Three of these stand out round the top of a pool cleaner's upright tube; two of them hold the debris bag, whose hooks slide under them 2.6 to 5.4 mm out from the tube's surface and may pull up with 20 N each when the cleaner is lifted by its bag. The tube's wall is 2.5 mm thick with a 6 mm round hole for each, and just inside it a rubber valve's skirt, about 2 mm thick with 7 mm holes, must be pinned in place. They are fitted by hand from outside without tools, in chlorinated water and sun, and the product takes 90,000 a year.

A snap fit suits hand assembly from outside, and acetal is springy and slides well under the hooks.

The head is 10 mm across and 7 mm long, so the hooks bear on it over their full width. Its shoulder rests on the tube.

Behind it a 5.9 mm shank fills the hole. A barb catches 2.8 mm in, just behind the 2.5 mm wall, and the end reaches 5.5 mm, through the valve's skirt.

A 1.5 mm slit and a 3.3 mm hollow split the shank into two legs. The barb is oval: 6.8 mm across the legs but only 5.9 mm the other way. A round barb would still foul the hole beside the slit. This one passes when each leg closes by 0.4 mm.

The slit runs on 3.5 mm into the head, which gives the legs more length to bend. Holding 20 N is to be tested.

The part in CadQuery (millimetres):

```python
"""Post."""

import math
import cadquery as cq

BORE_DRAFT = 0.55
POST_D = 6


def slope(angle):
    return math.tan(math.radians(angle))


def turned(outline):
    """An (r, z) outline revolved about z."""
    return cq.Workplane("XZ").polyline(outline).close().revolve(360, (0, 0, 0), (0, 1, 0))


def peg(d, length, origin, draft=0):
    """A round boss or hole, d across at its origin, that narrows along z by its draft."""
    outline = [(0, 0), (d / 2, 0), (d / 2 - length * slope(draft), length), (0, length)]
    return turned(outline).translate(origin)


def post_core():
    slot = cq.Workplane("XY", origin=(0, 0, -5.5)).rect(1.5, 12).extrude(9, taper=BORE_DRAFT)
    return peg(3.3, 12.5, (0, 0, -5.5), BORE_DRAFT).union(slot)


r = POST_D / 2 - 0.05
barb = turned([(0, -5.5), (r - 0.3, -5.5), (r + 0.45, -3.3), (r + 0.45, -2.85), (r, -2.8), (r, 0), (0, 0)])  # snap barb
# the barb is oval, and so passes the round hole as the legs close
oval = cq.Workplane("XY").ellipse(r + 0.46, r + 0.01).extrude(-6)
head = turned([(0, 0), (5, 0), (5, 6.3), (4.3, 7), (0, 7)])

result = barb.intersect(oval).union(head).cut(post_core())
```
